This link joins the upright swivel axis of a painting robot to its level shoulder axis, and holds both motors in a room under 0.04 MPa of air. With the crossing of the axes as datum, a drive housing bolts on 200 mm below and another 92 mm to one side, each with a 300 mm register 3 deep and eight M10 on a 280 circle, 40 degrees apart with a gap at the motor, and a domed cover closes the other side at 74 with eight M6 on a 274 circle. Motors 100 mm square stand 81 off each axis, the upright one 165 long and the level one 205, and must come out through the cover's opening; cables pass up the middle, a hard stop can put 4,900 N m on either axis, the whole must be liftable, with the help of a third M12 lifting thread on top of the shoulder's drive housing, and 200 are needed a year.

The link turns about the swivel axis but is never lifted by a joint, so weight matters less than stiffness and sound threads. Ductile iron gives both. The closed, hollow shape needs a core, and 200 a year suit sand. The mould parts through both axes.

A barrel 310 mm across, matching the housings, lies along the shoulder axis. A squarish neck of about 148 by 260 mm leads down to the foot. It is square so that the upright motor can be lifted out through it. Away from openings, the stop's 4,900 N m gives about 8 MPa of shear in the neck's 9 mm wall.

The cover's opening is 256 mm wide. The level motor sticks out through it by 39 mm into the dome. Notches in both flanges let the motors in.

Each drive face has a milled spigot, 0.07 mm free a side. Two M12 threads on the barrel take lifting eyes. Both lie in the plane of the swivel axis, and the shoulder drive's weight hangs to one side of it, so the lift must use these two and the one on the shoulder's housing together; on two alone the load tips. The barrel's two lean 50 degrees from upright, and plain eye bolts are rated only to 45 off their axis: use swivel eyes rated for side pull. Many for M12 have a foot wider than the 30 mm spot faces and would rock on the barrel's curve: take ones that sit flat inside, or the spot faces must be milled wider to suit.

The model, in build123d:

```python
"""Turret."""

import math
from bisect import bisect
from itertools import accumulate
from typing import NamedTuple
from build123d import *

PITCH = {3: 0.5, 4: 0.7, 5: 0.8, 6: 1, 8: 1.25, 10: 1.5, 12: 1.75, 16: 2, 24: 3}
CLEARANCE = {3: 3.4, 4: 4.5, 5: 5.5, 6: 6.6, 8: 9, 10: 11, 12: 13.5, 16: 18}
COUNTERBORE = {3: 6.5, 4: 8, 5: 10, 6: 11, 8: 15, 10: 18, 12: 20, 16: 32}
CAP_HEAD = {3: 5.5, 4: 7, 5: 8.5, 6: 10, 8: 13, 10: 16, 12: 18, 16: 24}  # ISO 4762
PLAY = 0.02  # a side, on small fits
WIDE_PLAY = 0.07  # off the large pilots and registers, and beside the stop blocks
TIGHT = 0.0012  # of its diameter, on a pressed tube
SLEEVE_STRETCH = 1.03
LEAD_IN = 0.5
STOCK = 3  # on machined faces of castings
DRAFT = 1.5
FACE_RING_DEPTH = 1.15
EYE, EYE_SPOT = (12, 24), (30, 2.5)  # thread for a lifting eye and its depth; its spot face. A set screw keeps the paint out
DRILL_POINT = 140
WAYS = {"+X": (1, 0, 0), "-X": (-1, 0, 0), "+Y": (0, 1, 0), "-Y": (0, -1, 0), "+Z": (0, 0, 1), "-Z": (0, 0, -1)}


def polar(r, angle):
    return r * math.cos(math.radians(angle)), r * math.sin(math.radians(angle))


def ring(pcd, count, first=0, x=0, y=0):
    return [(x + u, y + v) for u, v in (polar(pcd / 2, first + k * 360 / count) for k in range(count))]


def on(way, level, points=((0, 0),)):
    """Places on the face that looks that way, z out of the metal; points are given on the two other axes."""
    k = "XYZ".index(way[1])
    return [Plane((*p[:k], level, *p[k:]), (0, 1, 0) if k == 0 else (1, 0, 0), WAYS[way]).location for p in points]


def around(r, z, angles):
    """Places on a cylinder about Z, looking outward."""
    return [Plane((*polar(r, a), z), (0, 0, 1), (*polar(1, a), 0)).location for a in angles]


class Holes(NamedTuple):
    places: list
    d: float
    depth: float  # of the full diameter
    drill: float
    drilled: float  # depth of the drill
    kind: str = "plain"
    pitch: float = 0
    sink: tuple = (0, 0)  # counterbore: diameter, depth
    through: bool = True
    point: float = DRILL_POINT

    @property
    def seats(self):
        return [p * Pos(0, 0, -self.sink[1]) for p in self.places]


def clear(places, m, depth, sunk=0):
    return Holes(places, CLEARANCE[m], depth, CLEARANCE[m], depth, sink=(COUNTERBORE[m], sunk))


def tapped(places, m, depth, through=False, pitch=None, drilled=None):
    pitch = pitch or PITCH[m]
    return Holes(places, m, depth, round(m - pitch, 1), drilled or depth + (0 if through else 2 * pitch), "tapped", pitch, through=through)


def reamed(places, d, depth, through=False):
    return Holes(places, d, depth, d - (0.2 if d < 13 else 0.5), depth + (0 if through else 1), "reamed", through=through)


def eye_holes(places):
    return tapped(places, *EYE)._replace(sink=EYE_SPOT)


SHOULDER_HEIGHT = 450
ARM_OFFSET = 186  # inner face of the lower arm from axis 1


class Servo(NamedTuple):
    watts: int
    grams: int
    frame: float
    pilot: float
    pcd: float
    m: int
    flange: float
    stator: float
    brake: tuple  # diameter, length
    encoder: tuple
    shaft: tuple
    end_screw: int  # 0: a flat in place of key and end screw

    @property
    def holes(self):
        return clear(on("+Z", self.flange, ring(self.pcd, 4, 45)), self.m, self.flange)

    @property
    def seat(self):
        """The recess of its O-ring, and its pilot's bore."""
        return [(self.pilot + 3.6, FACE_RING_DEPTH), (self.pilot, SERVO_PILOT + 1)]

    @property
    def end_hole(self):
        return tapped(on("-Z", -self.shaft[1]), self.end_screw, 16)

    @property
    def power_socket(self):
        return 0, self.frame / 2 + 2, self.stator + self.brake[1] / 2

    @property
    def encoder_socket(self):
        return 0, self.encoder[0] / 2 + 6, self.stator + self.brake[1] + self.encoder[1] / 2


SERVO_2500 = Servo(2500, 8200, 100, 95, 115, 6, 10, 125, (88, 48), (60, 32), (19, 37), 6)
SERVO_1500 = SERVO_2500._replace(watts=1500, grams=5600, stator=85)
SERVO_PILOT = 3
SERVO_SHOULDER = 6


class Stop(NamedTuple):
    """A steel block, keyed into a drive housing, that meets a sleeved pin on the next link square on. A hard overrun bends the pin, which is then renewed."""
    pin: tuple  # diameter, length in its socket, free length
    puller: int  # thread in the pin's end
    pad: tuple  # diameter, length
    block: tuple  # along the axis, width, height
    lever: float  # from the link's face to the block
    sunk: float
    m: int
    screws: tuple  # from the block's near end

    @property
    def holes(self):
        return clear(on("+Z", self.block[2], [(x, 0) for x in self.screws]), self.m, self.block[2])._replace(sink=(CAP_HEAD[self.m] + 1, self.m + 0.5))

    @property
    def pocket(self):
        """Its size and its middle."""
        return (self.block[0] + 12, self.block[1] + 2 * WIDE_PLAY, 6), (self.block[0] / 2, 0)

    @property
    def pin_profile(self):
        d, held, free = self.pin
        return [(0, 1 - held), (d / 2 + PLAY, 1 - held, 1), (d / 2 + PLAY, free, 1), (0, free)]

    @property
    def pad_bore(self):
        """Free; the sleeve is stretched over the pin."""
        return round(self.pin[0] / SLEEVE_STRETCH, 1)

    @property
    def puller_hole(self):
        return tapped(on("+Z", self.pin[2]), self.puller, 1.5 * self.puller)

    def socket(self, places):
        return reamed(places, *self.pin[:2])


MAIN_STOP = Stop(pin=(25, 56, 76), puller=10, pad=(34, 36), block=(42, 22, 35), lever=42, sunk=8, m=10, screws=(11, 31))


class Drive(NamedTuple):
    """A hollow reducer with its spur stage and housing; z runs from the output face to the motor, which stands off along x."""
    servo: Servo
    length: float
    carrier: float
    carrier_floor: float
    case: float
    flange: tuple  # diameter, from, to
    case_bolts: tuple  # circle, thread, angles
    output_bolts: tuple  # circle, thread, count
    tube: float
    seal: tuple  # outside, width
    shaft: float
    gear_bore: float
    gear_bolts: tuple  # circle, thread
    gear_z: float
    gear_width: float
    module: float
    teeth: tuple
    floor: float
    seat: float
    outer: float
    register: float
    mount_bolts: tuple  # circle, thread, angles, counterbore's diameter and depth
    stop: Stop = None
    stop_angles: tuple = ()
    port_angle: float = 0  # grease goes in from the link through a port on the output's bolt circle, and out by the housing's plug

    @property
    def offset(self):
        return self.module * sum(self.teeth) / 2

    @property
    def pinion_length(self):
        return self.seat - SERVO_SHOULDER - self.gear_z + 1

    @property
    def tube_seat(self):
        """Diameter and end of the cable tube's press seat."""
        return round(self.tube * (1 + TIGHT), 2), self.carrier_floor

    @property
    def o_ring_z(self):
        return (self.flange[2] + self.length) / 2

    @property
    def mount_points(self):
        return [polar(self.mount_bolts[0] / 2, a) for a in self.mount_bolts[2]]

    @property
    def case_points(self):
        return [polar(self.case_bolts[0] / 2, a) for a in self.case_bolts[2]]

    @property
    def port(self):
        return polar(self.output_bolts[0] / 2, self.port_angle)

    @property
    def output_points(self):
        return ring(self.output_bolts[0], self.output_bolts[2], 180 / self.output_bolts[2])


MAIN_DRIVE = Drive(servo=SERVO_1500, length=72, carrier=176, carrier_floor=15, case=210, flange=(250, 42, 64), case_bolts=(230, 10, range(15, 360, 30)), output_bolts=(140, 12, 8),
                   tube=50, seal=(62, 7), shaft=80, gear_bore=58, gear_bolts=(69, 5), gear_z=83, gear_width=14, module=1.5, teeth=(27, 81),
                   floor=104, seat=120, outer=310, register=300, mount_bolts=(280, 10, range(40, 360, 40), (18, 18)), stop=MAIN_STOP, stop_angles=(180,), port_angle=45)
SHOULDER_DRIVE = MAIN_DRIVE._replace(servo=SERVO_2500, stop_angles=(151, -111), port_angle=180)
SUNK = 26  # a main reducer's output face lies this deep in its link
REGISTER = 3  # height of a housing's rim


def mount_holes(d, plane):
    """The tapped holes in the link that a drive housing is bolted to."""
    return tapped([plane.location * p for p in on("-Z", d.seat, d.mount_points)], d.mount_bolts[1], min(2 * d.mount_bolts[1] + 2, 18))


BASE_DECK = 130  # face of reducer 1
OUTPUT_Y = -ARM_OFFSET - SUNK
SWIVEL_PLANE = Plane((0, 0, BASE_DECK - SHOULDER_HEIGHT), (1, 0, 0), (0, 0, 1))
SHOULDER_PLANE = Plane((0, OUTPUT_Y, 0), (0, 0, 1), (0, 1, 0))
ABOUT_Y = Plane((0, 0, 0), (0, 0, 1), (0, 1, 0))
TURRET_FOOT = SWIVEL_PLANE.origin.Z + MAIN_DRIVE.seat
TURRET_SIDE = OUTPUT_Y + MAIN_DRIVE.seat
TURRET_R, TURRET_WALL, TURRET_OPENING = MAIN_DRIVE.outer / 2, 10, 125
DOME_CENTRE = 20
DOME_SEAM = 74
DOME_OPENING = 128
DOME_SCREWS = ring(274, 8, 22.5)
NECK_PLANE = Plane((0, 0, 0), (0, 0, 1), (-1, 0, 0))
NECK = [(-186, -76, 72, -147, 122, 6, 0), (-150, -76, 72, -147, 110, 6, 0), (-90, -76, 71, -147, 96, 6, 0), (-20, -76, 68, -147, 90, 5, 0)]  # square enough for the swivel motor to lift out
TURRET_HOLES = {"swivel": mount_holes(MAIN_DRIVE, SWIVEL_PLANE), "shoulder": mount_holes(SHOULDER_DRIVE, SHOULDER_PLANE), "dome": tapped(on("+Y", DOME_SEAM, DOME_SCREWS), 6, 12)}
TURRET_EYE_ANGLES = (50, -50)
TURRET_EYES = eye_holes([ABOUT_Y.location * place for place in around(TURRET_R, 0, TURRET_EYE_ANGLES)])


def broken(profile):
    """A profile's corners, with the chamfers that a third number above 0 asks for."""
    points = []
    for before, (r, z, *size), after in zip(profile[-1:] + profile[:-1], profile, profile[1:] + profile[:1]):
        if size and size[0] > 0:
            points += [(r + (p[0] - r) * size[0] / math.dist(p[:2], (r, z)), z + (p[1] - z) * size[0] / math.dist(p[:2], (r, z))) for p in (before, after)]
        else:
            points.append((r, z))
    return points


def outline(profile, plane=Plane.XY):
    """A sketch through corners (u, v); a third number is a chamfer there or, below 0, a radius."""
    with BuildSketch(plane, mode=Mode.PRIVATE) as sketch:
        with BuildLine():
            Polyline(*broken(profile), close=True)
        make_face()
        for u, v, *size in profile:
            if size and size[0] < 0:
                fillet(sketch.vertices().sort_by_distance((u, v, 0))[0], -size[0])
    return sketch.sketch


def turned(profile, plane=Plane.XY, mode=Mode.ADD):
    """Revolves a profile (r, z) about the plane's z."""
    revolve(outline(profile, Plane(plane.origin, plane.x_dir, -plane.y_dir)), Axis(plane.origin, plane.z_dir), mode=mode)


def rod(d, z0, z1, bore=0, edge=0, plane=Plane.XY, mode=Mode.ADD):
    turned([(d / 2, z0, edge), (d / 2, z1, edge), (bore / 2, z1), (bore / 2, z0)], plane, mode)


def slab(size, z0, z1, at=(0, 0), plane=Plane.XY, taper=0, mode=Mode.ADD):
    """Extrudes a circle, or a rectangle (width, height, corner radius), from z0 to z1; with the full radius it is a slot."""
    with BuildSketch(plane.offset(z0), mode=Mode.PRIVATE) as sketch:
        with Locations(at):
            if not isinstance(size, tuple):
                Circle(size / 2)
            elif math.isclose(2 * size[2], size[1]):
                SlotOverall(*size[:2])
            elif size[2]:
                RectangleRounded(*size)
            else:
                Rectangle(*size[:2])
    extrude(sketch.sketch, z1 - z0, taper=taper, mode=mode)


def drill(*patterns):
    cutters = []
    for h in patterns:
        point = 0 if h.through else h.drill / 2 / math.tan(math.radians(h.point / 2))
        mouth = [(h.sink[0] / 2, 0), (h.sink[0] / 2, -h.sink[1]), (h.d / 2, -h.sink[1])] if h.sink[1] else [(h.d / 2, 0)]
        core = [(h.drill / 2, -h.depth), (h.drill / 2, -h.drilled)] if h.drilled > h.depth else []
        with BuildPart(mode=Mode.PRIVATE) as cutter:
            turned([(0, 0), *mouth, (h.d / 2, -h.depth), *core, (0, -h.drilled - point)])
        cutters += [place * cutter.part.solid() for place in h.places]
    add(cutters, mode=Mode.SUBTRACT)


def spigot(d, plane):
    """Faces a link for a drive housing, and steps its edge down to the housing's rim."""
    rod(d.outer + 8, d.seat - 2 * STOCK, d.seat, plane=plane, mode=Mode.SUBTRACT)
    r = d.register / 2 - WIDE_PLAY
    turned([(r - LEAD_IN, d.seat), (d.outer / 2 + 4, d.seat), (d.outer / 2 + 4, d.seat + REGISTER + 0.5), (r, d.seat + REGISTER + 0.5), (r, d.seat + LEAD_IN)], plane, Mode.SUBTRACT)


def motor_way(d, plane, depth, size=None):
    """The cored notch through which a drive's motor enters its link."""
    slab(size or (d.servo.frame + 6, d.servo.frame + 6, 12), d.seat - 2 * STOCK, d.seat + depth, (d.offset, 0), plane)


def section(x, y0, y1, z0, z1, n, mid, slope):
    """The outline across X at x. n: 2 is an ellipse, 6 nearly square. Both halves lean in from mid by slope, the draft."""
    y, half, edges = (y0 + y1) / 2, (y1 - y0) / 2, []
    for high in (z1 - mid, z0 - mid):
        lean = min(slope * abs(high), 0.6 * half)
        turns = [k * math.pi / 400 for k in range(401)]
        rise = [abs(math.sin(t)) ** (2 / n) if 0 < k < 400 else 0 for k, t in enumerate(turns)]
        fine = [(x, y + (half - lean * r) * math.copysign(abs(math.cos(t)) ** (2 / n), math.cos(t)), mid + high * r) for t, r in zip(turns, rise)]
        run = [0, *accumulate(math.dist(a, b) for a, b in zip(fine, fine[1:]))]
        spots = [(bisect(run, s := run[-1] * k / 12) - 1, s) for k in range(1, 12)]
        between = [Vector(fine[i]) + (Vector(fine[i + 1]) - Vector(fine[i])) * ((s - run[i]) / (run[i + 1] - run[i])) for i, s in spots]
        ways = [Vector(0, -lean, way * high).normalized() * (run[-1] / 12) for way in (1, -1)]
        edges.append(Edge.make_spline([Vector(fine[0]), *between, Vector(fine[-1])], ways, parameters=list(range(13)), scale=False))
    return Wire(edges)


def even(rows):
    """Rows at even steps, on curves that pass through the given ones and never overshoot them."""
    steps = [math.hypot(b[0] - a[0], max(abs(v - u) for u, v in zip(a[1:5], b[1:5]))) for a, b in zip(rows, rows[1:])]
    rates = [[(v - u) / h for u, v in zip(a, b)] for a, b, h in zip(rows, rows[1:], steps)]
    slopes = [rates[0], *([2 * p * q / (p + q) if p * q > 0 else 0 for p, q in zip(a, b)] for a, b in zip(rates, rates[1:])), rates[-1]]
    out, count = [], min(max(round(sum(steps) / 15), 10), 40)
    for i in range(count):
        s, k = i * sum(steps) / (count - 1), 0
        while k < len(steps) - 1 and s > steps[k]:
            s, k = s - steps[k], k + 1
        t, h = s / steps[k], steps[k]
        out.append([(1 + 2 * t) * (1 - t) ** 2 * a + t * (1 - t) ** 2 * h * p + t * t * (3 - 2 * t) * b + t * t * (t - 1) * h * q for a, b, p, q in zip(rows[k], rows[k + 1], slopes[k], slopes[k + 1])])
    return out


def lofted(rows, wall=0, barrel=0, plane=Plane.XY):
    """Lofts a link along X through rows (x, y0, y1, z0, z1, n, mid), or with wall the room in it; barrel rounds the far end about Z."""
    rows = [(x, y0 + wall, y1 - wall, z0 + wall, z1 - wall, n, mid) for x, y0, y1, z0, z1, n, mid in rows]
    if barrel:
        x, y0, y1, z0, z1, n, mid = rows.pop()
        for f in (1, 0.99, 0.97, 0.93, 0.87, 0.8, 0.7, 0.6, 0.5, 0.4, 0.3, 0.2, 0.12):
            high = 1 - (1 - f) ** 4 * 1.3
            rows.append((x - barrel * (1 - math.sqrt(1 - f * f)), y0 * f, y1 * f, z0 * high, z1 * high, n, mid))
    rows = even(rows)
    near = [(rows[max(k - 1, 0)], rows[min(k + 1, len(rows) - 1)]) for k in range(len(rows))]
    steep = [min(math.hypot(1, max(abs(b[1] - a[1]), abs(b[2] - a[2])) / (b[0] - a[0])), 4) for a, b in near]
    add(Solid.make_loft([plane * section(*r, math.tan(math.radians(DRAFT)) * s) for r, s in zip(rows, steep)]))


def lean(height):
    return height * math.tan(math.radians(DRAFT))


def ball_end(r, centre, start, end, plane=Plane.XY, mode=Mode.ADD):
    """A barrel from start that runs into a sphere about centre, cut off at end."""
    with BuildSketch(Plane(plane.origin, plane.x_dir, -plane.y_dir), mode=Mode.PRIVATE) as sketch:
        with Locations((0, centre - r)):
            SlotOverall(4 * r, 2 * r, rotation=90)
        with Locations((0, start)):
            Rectangle(2 * r, end - start, align=Align.MIN, mode=Mode.INTERSECT)
    revolve(sketch.sketch, Axis(plane.origin, plane.z_dir), mode=mode)


def turret_skin():
    edge, ridge = TURRET_FOOT + 27, TURRET_FOOT + 27 + lean(TURRET_R)  # the foot's top has its draft from the parting
    with BuildPart() as part:
        rod(2 * TURRET_R, TURRET_FOOT - STOCK, ridge + 1)
        extrude(outline([(-TURRET_R - 5, TURRET_FOOT - 2 * STOCK), (TURRET_R + 5, TURRET_FOOT - 2 * STOCK), (TURRET_R + 5, edge), (0, ridge), (-TURRET_R - 5, edge)], Plane.XZ), TURRET_R + 5, both=True, mode=Mode.INTERSECT)
        fillet(part.edges().filter_by(GeomType.ELLIPSE), 4)
        ball_end(TURRET_R, DOME_CENTRE, TURRET_SIDE - STOCK, DOME_SEAM + STOCK, ABOUT_Y)
        lofted(NECK, plane=NECK_PLANE)
    return part.part


def turret_room():
    r = TURRET_R - TURRET_WALL
    with BuildPart() as part:
        turned([(0, TURRET_SIDE - 2 * STOCK), (TURRET_OPENING, TURRET_SIDE - 2 * STOCK), (TURRET_OPENING, TURRET_SIDE + 24, -4), (r, TURRET_SIDE + 34, -8), (r, DOME_CENTRE + 14, -40),
                (r - 5, DOME_SEAM - 20, -4), (DOME_OPENING, DOME_SEAM - 16, -3), (DOME_OPENING, DOME_SEAM + 2 * STOCK), (0, DOME_SEAM + 2 * STOCK)], ABOUT_Y)
        lofted(NECK, TURRET_WALL - 1, plane=NECK_PLANE)
        turned([(0, TURRET_FOOT - 2 * STOCK), (TURRET_OPENING, TURRET_FOOT - 2 * STOCK), (TURRET_OPENING, TURRET_FOOT + 17, -6), (0, TURRET_FOOT + 17)])
        motor_way(MAIN_DRIVE, SWIVEL_PLANE, 19)
        motor_way(MAIN_DRIVE, SHOULDER_PLANE, 36)
        for place in TURRET_HOLES["shoulder"].places[3:5]:  # bosses of the two lowest screws
            turned([(0, 0), (12, 0), (12, -28, -4), (0, -28)], Plane(place), Mode.SUBTRACT)
        for place in TURRET_HOLES["dome"].places[5:7]:
            turned([(0, 0), (7.5, 0), (7.5, -18, -3), (0, -18)], Plane(place), Mode.SUBTRACT)
        for place in TURRET_EYES.places:
            turned([(0, 0), (17, 0), (12, -35, -4), (0, -35)], Plane(place), Mode.SUBTRACT)
    return part.part


with BuildPart() as part:
    add(turret_skin())
    add(turret_room(), mode=Mode.SUBTRACT)
    spigot(MAIN_DRIVE, SWIVEL_PLANE)
    spigot(MAIN_DRIVE, SHOULDER_PLANE)
    rod(2 * TURRET_R, DOME_SEAM, DOME_SEAM + 2 * STOCK, plane=ABOUT_Y, mode=Mode.SUBTRACT)
    drill(*TURRET_HOLES.values(), TURRET_EYES)

result = part.part
```
